We need the rail that ties one side of a miniature armchair together at seat level. Measure x forward from the rear leg's front face, y inward from the chair's outside face, and z from the rail's mid-height.

- Rear leg: 3 mm thick (y 0 to 3), at least 4.7 mm deep behind x 0. A 1 mm pin projects 2.5 mm forward at y 1.5, z 0.
- Arm support: stands on top, x 33 to 39.4, y 0 to 3. Two 1 mm pins reach 2.5 mm down at x 34.2 and 36.1, y 1.5.
- Front leg: a 1.95 × 3.2 mm spigot from below at x 38, y 3.
- Two cross members, 8 × 3.5 mm in section, butt against y 8, centred at x −0.5 and 36.5. Each has a 1 mm pin entering 2.5 mm at z 0.

A finger puts 5 N on the seat; a push on the arm puts 44 N mm on the support's foot. Yearly need: 1,200.

Most of the work here is fitting six holes into a small bar. I saw it from planed maple strip, 8 × 3.5 mm to match the cross members, and stain and lacquer it.

Glue on the rail's end grain would hold the rear leg poorly. A rebate 3 mm deep therefore lets the rail run 4.5 mm along the inside of the leg, which gives about 15 mm² of side-grain glue face and stays hidden behind the leg.

The pin holes are 1.1 mm, and the blind ones are 2.7 mm deep, so a pin can't bottom before the joint closes. The support's two holes and the 2 mm leg socket go right through. All are drilled in a jig, with at least 0.8 mm of wood between neighbouring holes. The holes are symmetrical about mid-height, so the rail turned over serves the other side.

The model, in OpenSCAD:

```openscad
// Side rail. Rebated for the rear leg. Turned over, it serves the other side.
//
// Here y = 0 is the rail's mid-width, 4 mm inward from the chair's outside face.

$fn = 96;

WIDTH = 50;
SIDE_T = 3;
SIDE_Y = (WIDTH - SIDE_T) / 2;
SEAT_L = 40.5;
RAIL_H = 3.5;
RAIL_R = 0.3;
RAIL_W = 8;
RAIL_LAP = 4.5; // the side rail laps onto the inside of the rear leg
RAIL_Y = (WIDTH - RAIL_W) / 2;
END_RAIL_XS = [RAIL_W / 2 - RAIL_LAP, SEAT_L - RAIL_W / 2];
DOWEL_HOLE = 1.1;
DOWEL_DEEP = 2.7;
FOOT_DOWEL_XS = [34.2, 36.1];
LEG_X = 38;
LEG_Y = 22;
LEG_SOCKET = 2;

eps = 0.01;

module rail() {
    translate([-RAIL_LAP, 0, 0])
        rotate([90, 0, 90])
            linear_extrude(RAIL_LAP + SEAT_L)
                offset(r = RAIL_R)
                    offset(delta = -RAIL_R)
                        square([RAIL_W, RAIL_H], center = true);
}

module rebate() {
    translate([-RAIL_LAP - eps, -RAIL_W / 2 - eps, -RAIL_H / 2 - eps])
        cube([RAIL_LAP + eps, SIDE_T + eps, RAIL_H + 2 * eps]);
}

module side_dowel() {
    translate([-eps, RAIL_Y - SIDE_Y, 0])
        rotate([0, 90, 0])
            cylinder(h = DOWEL_DEEP + eps, d = DOWEL_HOLE);
}

module foot_dowels() {
    for (x = FOOT_DOWEL_XS)
        translate([x, RAIL_Y - SIDE_Y, 0])
            cylinder(h = 2 * RAIL_H, d = DOWEL_HOLE, center = true);
}

module leg_socket() {
    translate([LEG_X, RAIL_Y - LEG_Y, 0])
        cylinder(h = 2 * RAIL_H, d = LEG_SOCKET, center = true);
}

module end_dowels() {
    for (x = END_RAIL_XS)
        translate([x, RAIL_W / 2 + eps, 0])
            rotate([90, 0, 0])
                cylinder(h = DOWEL_DEEP + eps, d = DOWEL_HOLE);
}

difference() {
    rail();
    rebate();
    side_dowel();
    foot_dowels();
    leg_socket();
    end_dowels();
}
```
